- Purpose: the outer half of a vacuum-tight joint between a copper end cap and a glass bell.
- Measure from the bell's neck face, z = 0, outward along the axis.
- Bell: borosilicate 3.3. Its flat neck face runs from 54 mm to about 67 mm diameter, and this part is fused to it.
- Cap: a thin copper cone, opening toward the bell at 17° to the axis. Its edge is 58.7 mm across at z = 2. The copper is 0.05 mm thick there and 0.2 mm thick 3 mm further out. Its outer face must be wetted over those 3 mm.
- A second glass ring fills the inside of the cone and meets this part between z = 0 and 2.
- Air pushes the cap toward the bell with 270 N. The joint is baked once at 400 °C.
- 2,000 a year.

Glass that is to be fused to borosilicate 3.3 should shrink like it, so the bead is the same glass. It is shaped from tube on a glass lathe and annealed.

The ring is 5 mm long: 3 mm to wet the copper and 2 mm past its edge, where it can melt into the inner ring and bury the edge. Its bore is a plain 17° cone that sits on the flare without forcing the thin copper.

The outside is 62 mm across. That leaves 1.6 mm of glass over the copper's edge and 1.0 mm at the bell, all on the flat of the neck face. A 1.4 mm round takes away the sharp outer corner, where a chip could start.

If this face alone carried the air load, the shear would be 270 / (2π × 29 × 3) = 0.5 MPa.

The part in OpenSCAD (millimetres):

```openscad
// Seal bead. Here z = 0 is its outer end and z points toward the bell, against the brief's z: the neck face is at z = BEAD_L.

$fn = 192;

CAP_R = 25.4;
FLARE_X = 68.5;
EDGE_X = 55.5;
FLARE_ANGLE = 17;
FLARE_SLOPE = tan(FLARE_ANGLE);
RIM_R = CAP_R + (FLARE_X - EDGE_X) * FLARE_SLOPE;
BEAD_R = 31;
BEAD_X = 58.5;
BEAD_ROUND = 1.4;
NECK_X = 53.5;
BEAD_L = BEAD_X - NECK_X;
WETTED_L = BEAD_X - EDGE_X;
OUTER_SEAT = [for (z = [0, BEAD_L]) [RIM_R + (z - WETTED_L) * FLARE_SLOPE, z]];  // a conical ring seats on each face of the flare

ROUND_STEPS = 24;

module bead() {
    rotate_extrude()
        polygon(concat(
            [OUTER_SEAT[0]],
            [for (i = [0 : ROUND_STEPS])
                let (a = -90 + 90 * i / ROUND_STEPS)
                [BEAD_R - BEAD_ROUND + BEAD_ROUND * cos(a), BEAD_ROUND + BEAD_ROUND * sin(a)]],
            [[BEAD_R, BEAD_L], OUTER_SEAT[1]]
        ));
}

bead();
```
